A push rod hangs on a small crank behind a disconnector's hand lever. Needed: the pivot between the two, fixed in the crank and free in the rod.

- The crank is 6 mm steel plate with a 6.5 mm hole, which widens at 90° to 12.5 mm at the far face. A spring works close to that face, so nothing may project from it.
- The rod's eye is 4 mm thick with an 8.2 mm hole. It runs 0.2 mm from the crank's near face.
- The rod swings on the pivot each time the switch is worked. One fitter must be able to join it and take it off with hand tools.
- With a blade stuck, the rod pulls or pushes sideways with 2.6 kN, and the pivot may not stay bent.
- The place is dry and indoors; 3,000 pieces are made a year.

I start from 8 mm bright bar in S355. Its drawn surface already fits the rod's 8.2 mm eye, so only the tenon has to be turned before the pin is parted off and cross-drilled. The steel also welds readily to the crank.

The tenon is 6.4 mm across and 4 mm long. Its shoulder sits on the crank and sets the pin's depth, while the 2 mm left above its end is filled with a flush plug weld.

The tenon's root is the weakest section. The middle of the rod's eye is 2.2 mm away, so the bending stress is 2,600 N × 2.2 mm / 25.7 mm³ = 223 MPa, under two thirds of the yield stress.

The free part is 10.5 mm long. A 2 mm cross hole takes a split pin, which comes out with pliers. The hole's near edge is 6.3 mm from the crank; the eye and a 1.6 mm washer fill 5.6 mm of that, so the rod stays free.

The part in build123d (millimetres):

```python
"""Crank pin, standing on its free end; the crank's near face is at z = 10.5."""

from build123d import *

LEVER_T = 6
WELD_SINK = 2  # depth of the plug welds
PIN_END = 3.2
KEEPER_D = 2
THROW_PIN_D = 8
THROW_PIN_L = 10.5
TENON_D = 6.5
TENON_L = LEVER_T - WELD_SINK
FIT = 0.1
UP = (Align.CENTER, Align.CENTER, Align.MIN)

with BuildPart() as pin:
    Cylinder(THROW_PIN_D / 2, THROW_PIN_L, align=UP)
    Cylinder((TENON_D - FIT) / 2, THROW_PIN_L + TENON_L, align=UP)
    with Locations(Location((0, 0, PIN_END), (90, 0, 0))):
        Hole(KEEPER_D / 2)

result = pin.part
```
